Three battery sockets rise through an opening in a drone's metal deck. A surround is needed to line the opening and finish it. Datum: centre of the opening, deck's top face; x aft, y across.

- Opening: 12.8 mm in x, 55.2 mm in y, 1.5 mm corners, in a 2.5 mm deck.
- Middle socket: 10.2 × 20.9 mm. Outer sockets: 8.2 × 15.7 mm, centred at y = ±18.4. Long sides lie along y; all tops are 2.8 mm above the deck.
- The sockets stand on a board below, which takes the plugs' push.
- The surround goes into the loose deck first; the deck is then lowered over the sockets. It must not fall out before that, or be pulled out by a plug after.
- Screw heads begin 8.1 mm behind the centre, at y = ±17. A battery pad ends 13 mm ahead.
- 20,000 a year, no tools, dry outdoor use.

Snapping into the deck suits the order of assembly, so I mould the frame in unfilled PA6, which bends further than a glass-filled grade.

One hook at each end, 1 mm thick, catches 0.5 mm under the deck. Slits free it up to a root 1.8 mm above the deck, and the barb's ledge lies 2.75 mm below the deck's top, so 4.55 mm of length bends. The strain is 1.5 × 1 × 0.5 / 4.55² = 3.6 %, once, at assembly, which unfilled PA6 bears.

When the deck comes down, the outer sockets stand 0.25 mm behind the hooks. They can no longer move the 0.5 mm needed to let go, so a plug can't pull the frame out.

The rim is 15.4 × 58 mm and 2.8 mm high, level with the sockets' tops. Skirts line the metal edge along both long sides. Their lower inner edges, like the hooks', are bevelled to find the sockets.

CAD program (FreeCAD, mm):

```python
"""Socket frame. The bezel round the three battery sockets. It snaps into the loose deck; once that is on, the XT60s stand behind its hooks and lock them."""

import math
import FreeCAD as App
import Part
from FreeCAD import Vector

RIGHT = 1
LEFT = -1
DECK_T = 2.5
SEAM = 0.4
SNUG = 0.1
SHUT_OFF = 3.5  # the lean of the faces on which a mould's halves shut


def whole(half):
    """The right half of an outline, from the tail to the nose, with its mirror image."""
    return [*half, *[(x, -y) for x, y in reversed(half)]]


XT60 = (15.7, 8.2, 7.2, 3.5, 4.2)
XT90 = (20.9, 10.2, 11, 4.5, 5)
BEZEL, BEZEL_H, BEZEL_OPENING = (15.4, 58), 2.8, (12.8, 55.2)


def outline(points):
    """The closed wire through these points."""
    return Part.makePolygon([*points, points[0]])


def prism(points, along):
    return Part.Face(outline(points)).extrude(along)


def shut_off_lean(high):
    return high * math.tan(math.radians(SHUT_OFF))


HOOK_W, HOOK_T, HOOK_BARB, HOOK_ROOT, HOOK_SLIT, HOOK_CATCH = 3.6, 1, 0.5, 1.8, 1, DECK_T + 0.25
SOCKET_LEAD_IN = 0.4  # inside hooks and skirts, which come down over the sockets


def hook_half(z):
    """Half a hook's width at that height: it widens toward its root, with the steel that forms its barb"""
    return HOOK_W / 2 + shut_off_lean(z + HOOK_CATCH)


def hook_slits(side):
    """They free each hook up to its root, which keeps its strain to 3.6 % as it passes the deck"""
    # one pocket spans both slits; the hook then fills its middle
    d, x = BEZEL_OPENING[1] / 2 - SNUG, hook_half(HOOK_ROOT) + HOOK_SLIT
    ends = []
    for z, by in ((0, shut_off_lean(HOOK_ROOT)), (HOOK_ROOT, 0)):
        y0, y1 = side * (d - HOOK_T - by), side * (d + by)
        ends.append(outline([Vector(-x - by, y0, z), Vector(x + by, y0, z), Vector(x + by, y1, z), Vector(-x - by, y1, z)]))
    return Part.makeLoft(ends, True, True)


def rim(z, by=0):
    """The bezel's edge at that height, moved inward."""
    x, y = BEZEL[0] / 2 - by, BEZEL[1] / 2 - by
    corner = 2.5 - by * (2 - math.sqrt(2))
    return [Vector(px, py, z) for px, py in whole([(x, y - corner), (x - corner, y), (corner - x, y), (-x, y - corner)])]


b = BEZEL[1] / 2
c, d = BEZEL_OPENING[0] / 2 - SNUG, BEZEL_OPENING[1] / 2 - SNUG
hook = [(d - HOOK_T, HOOK_ROOT), (d, HOOK_ROOT), (d, -HOOK_CATCH), (d + HOOK_BARB + SNUG, -HOOK_CATCH), (d + HOOK_BARB + SNUG, -HOOK_CATCH - 0.5), (d - 0.1, -HOOK_CATCH - 2.2), (d - HOOK_T + SOCKET_LEAD_IN, -HOOK_CATCH - 2.2), (d - HOOK_T, -HOOK_CATCH - 1.2)]
skirt = [(c - 1, 0), (c, 0), (c, 0.3 - DECK_T), (c - 1 + SOCKET_LEAD_IN, 0.3 - DECK_T), (c - 1, 1.3 - DECK_T)]
taper = prism([Vector(k * hook_half(z), -b, z) for k, z in ((-1, -6), (1, -6), (1, 2), (-1, 2))], Vector(0, 2 * b, 0))

frame = prism(rim(0), Vector(0, 0, 1))
slope = Part.makeLoft([outline(rim(1)), outline(rim(BEZEL_H, (BEZEL_H - 1) * math.tan(math.radians(25))))], True, True)
frame = frame.fuse(slope)

for x, y in ((XT90[1] + SEAM, XT90[0] + SEAM), (XT60[1] + SEAM, 2 * (d - HOOK_T))):
    frame = frame.cut(Part.makeBox(x, y, BEZEL_H, Vector(-x / 2, -y / 2, 0)))

for side in (RIGHT, LEFT):
    notch_w, notch_d = HOOK_W + 2 * HOOK_SLIT, b + 1 - d
    notch_y = d if side == RIGHT else -b - 1
    frame = frame.cut(Part.makeBox(notch_w, notch_d, BEZEL_H, Vector(-notch_w / 2, notch_y, 0)))
    frame = frame.cut(hook_slits(side))

for side in (RIGHT, LEFT):
    frame = frame.fuse(prism([Vector(side * x, 4 - d, z) for x, z in skirt], Vector(0, 2 * (d - 4), 0)))
    frame = frame.fuse(prism([Vector(-HOOK_W, side * y, z) for y, z in hook], Vector(2 * HOOK_W, 0, 0)).common(taper))

result = frame.removeSplitter()
Part.show(result)
```
